Fingers and straw coming from the side should be kept off the side rollers on the trolley of a rail robot, and one guard stands along each side; one of the two also carries a code reader. Measure from the deck's top, the rail's middle plane and the trolley's middle. M4 threads in the deck lie at x = +-60, 64.5 mm out. The rollers are 24 mm across, centred at x = +-24 and +-84, 37.2 mm out, and reach 23 mm high; in bends they swing to 52.6 mm out and past x = 100. Bogie cheeks, taller than the guard need be, swing to 40 mm out. The drum's roof begins 61 mm out, and lengthwise at x = +-104, from 11 mm above the deck. The reader, 12 mm high, looks inward from a face 52 mm out, on two 2.2 mm tapping screws 28 mm apart and 30 mm up. Yearly need: 300, for dusty, damp air.

Hood, foot and reader pad all point different ways, and 300 a year does not pay for a mould, so I sinter the guard from PA12 and paint it black.

- The wall's outer face stands 58.5 mm out, 2.5 mm inside the drum's opening. The wall is 2.5 mm thick, 202 mm long and 39 mm high, which leaves room for the reader below the roof.
- The roof reaches in to 44.5 mm, over the rollers' outer edge at 49.2 but clear of the cheeks at 40.
- The end rollers reach x = +-96, or just past +-100 in bends. A guard 172 mm long would end at +-86 and leave 10 mm of them bare, or 14 in bends, so a finger from the side could be drawn in between the leading roller and the rail. At 202 mm it ends at +-101, past the rollers' swing and 3 mm short of the drum's roof. Up to 26 mm high, its ends are only 4.5 mm deep and stop 54 mm out, where the rollers swing to 52.6.
- The 3 mm foot runs outward under the drum's roof, where its two screws are reached from above before the drum is closed.
- Both guards have the reader's pad, so one part serves either side.

CAD program (FreeCAD, mm):

```python
"""Guard. Stands on the deck with its face at y = 0 and hoods the side rollers."""

import FreeCAD as App
import Part
from FreeCAD import Vector

HEAD_LOW = -48
TILT_Z = -HEAD_LOW
DRUM_Z, DRUM_H = TILT_Z + 124, 110
RAIL_Z = DRUM_Z + DRUM_H + 2
CLEAR = {1.6: 1.8, 2: 2.4, 2.5: 2.9, 3: 3.4, 4: 4.5, 5: 5.5, 6: 6.6}
DECK_Z = RAIL_Z - 21
DECK_T = 5
DECK_TOP = DECK_Z + DECK_T
GUARD_L, GUARD_Y, GUARD_WALL, GUARD_H, GUARD_LIP, GUARD_FOOT, GUARD_SCREW = 202, 58.5, 2.5, 39, 14, 11, (60, 64.5)
READER_Z = RAIL_Z + 14
READER_HOLES = 28
READER_PAD = 4
UP = Vector(0, 0, 1)
BACK = Vector(0, 1, 0)
SIDES = (-1, 1)


def box(length, width, height, y=0, z=0):
    """A box centred on x = 0, with its low sides at y and z."""
    return Part.makeBox(length, width, height, Vector(-length / 2, y, z))


def bore(d, depth, point, z=UP):
    """A drill that enters at point and runs against z."""
    return Part.makeCylinder(d / 2, depth, point, z * -1)


guard = box(GUARD_L, GUARD_LIP, GUARD_H)
guard = guard.makeFillet(3.5, [e for e in guard.Edges
                               if e.CenterOfMass.z > GUARD_H - 0.01 and e.BoundBox.YLength > 1])
guard = guard.makeFillet(1, [e for e in guard.Edges
                             if e.CenterOfMass.y < 0.01 and e.CenterOfMass.z > 1])
guard = guard.cut(box(GUARD_L - 2 * GUARD_WALL, GUARD_LIP, GUARD_H - GUARD_WALL, y=GUARD_WALL))
guard = guard.cut(box(GUARD_L, GUARD_LIP, GUARD_H - 13, y=GUARD_WALL + 2))
guard = guard.fuse(box(GUARD_L - 20, GUARD_FOOT + 1, 3, y=-GUARD_FOOT)).removeSplitter()
for s in SIDES:
    guard = guard.cut(bore(CLEAR[4], 3, Vector(s * GUARD_SCREW[0], GUARD_Y - GUARD_SCREW[1], 3)))
# the code reader's pad
pad = box(READER_HOLES + 8, READER_PAD, 13, y=GUARD_WALL, z=READER_Z - DECK_TOP - 6)
guard = guard.fuse(pad).removeSplitter()
for s in SIDES:
    point = Vector(s * READER_HOLES / 2, GUARD_WALL + READER_PAD, READER_Z - DECK_TOP)
    guard = guard.cut(bore(1.7, 5.5, point, BACK))

result = guard
Part.show(result)
```
